If the rotor of a bench centrifuge bursts, this guard must keep the pieces inside the housing. The rotor holds about 45 kJ, and the bodies of its swung buckets pass from 204 to 318 mm above the floor. Measured from the rotor's axis and the floor, with angles from the right and the rear at 90°, the guard surrounds a bowl of 241.2 mm outside radius and has up to 271 mm radius and 338.5 mm height. A strut meets its outside at 256 mm radius, 261 mm up at the front. A 70 × 46 mm air duct crosses at the rear, centred 297 mm up. A cooling fan reaches in near 100°, up to 128 mm above the floor; cables and air also cross at floor level near 45°, 225° and 315°. The floor has three slots, 32 mm long, at 15°, 165° and 270° on 251 mm radius. Yearly need: 1,500.

A round guard works in tension, where flat plates would bend. I choose S355, 10 mm thick. The band level with the buckets holds 1,577 × 114 × 10 mm = 1.8 million mm³; taking all 45 kJ at 355 MPa, it would stretch by about 7%. This is a first estimate, and a burst test must confirm it.

The blank is laser-cut flat with all its openings, rolled to 246 mm inside radius and welded at one seam. Three tabs, 30 mm long, place it in the floor's slots.

The four floor arches are 210 mm wide. Three are 90 mm high and the one at the fan 133 mm, so all end at least 71 mm below the buckets. The duct's window cannot avoid their plane. It is kept to 76 × 51 mm, at least 2 mm clear of the duct all round, and remains the weak spot for small fragments.

The model, in OpenSCAD:

```openscad
// Guard ring.

$fn = 360;

FOOT_H = 18;
DECK = 362;
SHELL_T = 1.5;
PLATE = 4;
ARMOUR = 10;
FLOOR = FOOT_H + PLATE;
CEILING = DECK - SHELL_T;
TAB = [30, 3.5];
BOWL_Z = 167;
BOWL_WINDOW_Z = 152;
RING_R = 246;
RING_H = CEILING - FLOOR - 0.5;
RING_TABS = [15, 165, 270];
DUCT_Z = BOWL_Z + BOWL_WINDOW_Z;
RING_CUTS = [
    [45, 0, [210, 180]],
    [118, 0, [210, 266]],
    [225, 0, [210, 180]],
    [315, 0, [210, 180]],
    [90, DUCT_Z - FLOOR, [76, 51]]
];  // angle, height and size

// Wedge from the axis out past the ring, its width measured along mid-wall
module sector(angle, z, size) {
    span = size[0] / (RING_R + ARMOUR / 2) * 180 / PI;
    reach = 2 * (RING_R + ARMOUR);
    translate([0, 0, z])
        rotate([0, 0, angle])
            linear_extrude(height = size[1], center = true)
                polygon([
                    [0, 0],
                    reach * [cos(span / 2), -sin(span / 2)],
                    reach * [cos(span / 2), sin(span / 2)]
                ]);
}

module wall() {
    translate([0, 0, -TAB[1]])
        linear_extrude(height = RING_H + TAB[1])
            difference() {
                circle(r = RING_R + ARMOUR);
                circle(r = RING_R);
            }
}

difference() {
    // The wall reaches below z = 0 only at the tabs
    intersection() {
        wall();
        union() {
            cylinder(r = RING_R + 2 * ARMOUR, h = RING_H + 1);
            for (angle = RING_TABS)
                sector(angle, 0, [TAB[0], 2 * TAB[1]]);
        }
    }
    for (cut = RING_CUTS)
        sector(cut[0], cut[1], cut[2]);
}
```
